This lever props a circuit breaker's latch until a fault. Values apply with the contacts closed: radii from its 2 mm pivot pin, angles anticlockwise from the latch tooth, depths from the pole's middle.
- Tooth: radius 6.37, depth 2.9 to 5; presses 5.4 N straight at the pin. Turning the lever clockwise must free it within 10°, where a stop follows.
- Overload hook: 1 mm wire at radius 10.2, 183°, depth 2.1; lifts with about 1 N, 9.2 from the pin.
- Short-circuit pin: 1.6 mm, at radius 11.5, 254°, depth 0; strikes 8 from the pin. Its further stroke drives the moving contact, depth -0.95 to 0.95, open through this lever.
- Return spring leg: radius 8.3, 161°, depth -4.6; turns the lever anticlockwise with about 2 N mm.
- Coupling pin: 2 mm, at radius 8.3, 161°; joins the levers of two adjacent poles and reaches depth 4 or -4. A release must first turn its own lever 10° alone.
- Carrier: fills depths -2.8 to 2.8 round the pivot. Its stop, at radius 4 to 6, about 268° to 332°, depth 2.8 to 4.9, limits the lever both ways. Case walls: 7.1 and -7.1.
- Damp air, warm copper. 2,000,000 a year, one design for both poles.

Five pieces act on this lever at different depths, so it is a flat plate, 2.1 thick beside the carrier, with feet that reach across the pole. It is injection moulded in glass-filled PBT, which hardly swells in damp air and keeps the 0.2 play on the pin.

The prop ends in an arc of radius 6.34 about the pivot. The tooth's 5.4 N therefore points at the pin and does not turn the lever. The prop reaches 0.8 under the tooth and frees it after 0.8 / 6.34 = 7.2 degrees. At a friction of 0.2, which is to be tested, the tooth and the pivot pin, whose radius is 1, resist with 5.4 x 0.2 x (6.34 + 1) = 7.9 N mm, and the spring adds 2. The hook then needs 9.9 / 9.2 = 1.1 N, slightly more than the 1 N it has, so an overload might not trip the breaker. The friction must prove to be 0.18 or less before the lever is made; if it is more, a PBT grade with PTFE must be taken and tested.

A foot 2.6 wide crosses the middle plane and offers the short-circuit pin a flat sole. A 1.6 nose meets the hook.

On one side a sleeve with a 2.1 bore holds the coupling pin; the spring pushes on its outside. On the other a curved slot gives the pin 10 degrees each way. Having both on every lever makes one shape serve both poles.

The part in build123d (millimetres):

```python
"""Trip lever, drawn about its pivot; Z is the depth, seen from its positive side. The latch tooth lies at -56.6 degrees here: add 56.6 to
the program's angles to count them from the tooth. The short-circuit pin strikes the lever's foot, which unlatches and then hammers the
contact open. The coupling pin stands in one pole's sleeve and has lost motion in the
other's slot: a release frees its own latch only, and its falling carrier trips the neighbour."""

from math import acos, atan2, degrees
from build123d import *

DRAFT = 0.5
PLAY = 0.1
RUN = 0.2
FLOOR = 7.1  # inner face of the side walls
HOOK_Z = 2.1


def polar(radius, angle):
    return Vector(radius, 0).rotate(Axis.Z, angle)


def heading(v):
    return degrees(atan2(v.Y, v.X))


PIVOT = Vector(46.5, 10)
PIN_D = 2
CHEEKS = 2.8
LEVEL, OUTER = CHEEKS + PLAY, 5  # latch and trip lever lie between these distances from the middle
POST_R = 9.1
POST_A = -11
LATCH_L = 6.5
BITE = 0.8
POST = PIVOT + polar(POST_R, POST_A)
LATCH_A = POST_A + 180 + degrees(acos(LATCH_L / POST_R))  # the tooth bears straight toward the main pin
TOOTH = POST + polar(LATCH_L, LATCH_A) - PIVOT
SLEEVE_R, SLEEVE_A, SLEEVE_D, COUPLER_D, TRIP = 8.3, 104, 3.8, 2, 10
SLEEVE = polar(SLEEVE_R, SLEEVE_A)
STRIKER, BEAK = polar(9.3, 196), polar(10.8, 120)  # where push pin and pull hook meet the trip lever
TOE = STRIKER + polar(1.2, 157)  # the striker's sole lies square over the push pin when the contacts are closed
HUB_D = 4.4
STRIKER_D = 2.6
BEAK_D = 1.6


def level(z):
    return Plane.XY.offset(z)


def block(x0, y0, x1, y1, mode=Mode.ADD):
    with Locations(((x0 + x1) / 2, (y0 + y1) / 2)):
        Rectangle(abs(x1 - x0), abs(y1 - y0), mode=mode)


def discs(diameter, *centres, mode=Mode.ADD):
    with Locations(*centres):
        Circle(diameter / 2, mode=mode)


def arc_slot(centre, radius, start, sweep_angle, width, mode=Mode.ADD):
    with BuildLine(mode=Mode.PRIVATE):
        arc = CenterArc(centre, radius, start, sweep_angle)
    SlotArc(arc, width, mode=mode)


def extrude_drafted(*amounts, mode=Mode.ADD):
    """Extrudes the sketch along Z by each amount, narrowing by the mould's draft."""
    solids = []
    for prism in extrude(amount=1, mode=Mode.PRIVATE).solids():
        section = prism.faces().sort_by(Axis.Z)[0]
        for amount in amounts:
            solid = Solid.extrude(section, (0, 0, amount))
            sides = [face for face in solid.faces() if abs(face.normal_at().Z) < 0.5]
            solids.append(solid.draft(sides, Plane(section.center(), z_dir=(0, 0, amount)), DRAFT))
    add(solids, mode=mode)


def trip_lever_outline():
    with BuildSketch() as outline:
        with Locations(Rot(0, 0, heading(TOOTH))):  # prop for the latch's tooth
            block(0, -1.5, TOOTH.length, BITE)
        Circle(TOOTH.length - 0.03, mode=Mode.INTERSECT)
        Circle(HUB_D / 2)
        for start, end, width in ((Vector(), SLEEVE, 3), (Vector(), STRIKER, STRIKER_D), (STRIKER, TOE, STRIKER_D), (SLEEVE, BEAK, BEAK_D)):
            SlotCenterPoint((start + end) / 2, end, width)
    return outline.sketch


with BuildPart() as lever:
    with BuildSketch(level(LEVEL)):
        add(trip_lever_outline())
    extrude(amount=OUTER - LEVEL)
    with BuildSketch(level(LEVEL)):
        arc_slot((0, 0), SLEEVE_R, SLEEVE_A - TRIP, 2 * TRIP, SLEEVE_D)
    extrude_drafted(FLOOR - RUN - LEVEL)
    with BuildSketch(level(LEVEL)):
        SlotCenterPoint((STRIKER + TOE) / 2, TOE, STRIKER_D)
    extrude_drafted(-0.9 - LEVEL)
    for centre, diameter, end in ((BEAK, BEAK_D, HOOK_Z - 0.8), (SLEEVE, SLEEVE_D, RUN - FLOOR)):
        with BuildSketch(level(LEVEL)):
            discs(diameter, centre)
        extrude_drafted(end - LEVEL)
    with BuildSketch(level(FLOOR - RUN)):
        arc_slot((0, 0), SLEEVE_R, SLEEVE_A - TRIP, 2 * TRIP, COUPLER_D + RUN)
    extrude_drafted(-3.2, mode=Mode.SUBTRACT)
    with BuildSketch():
        discs(PIN_D + RUN, (0, 0))
        discs(COUPLER_D + PLAY, SLEEVE)
    extrude(amount=FLOOR, both=True, mode=Mode.SUBTRACT)

result = lever.part
```
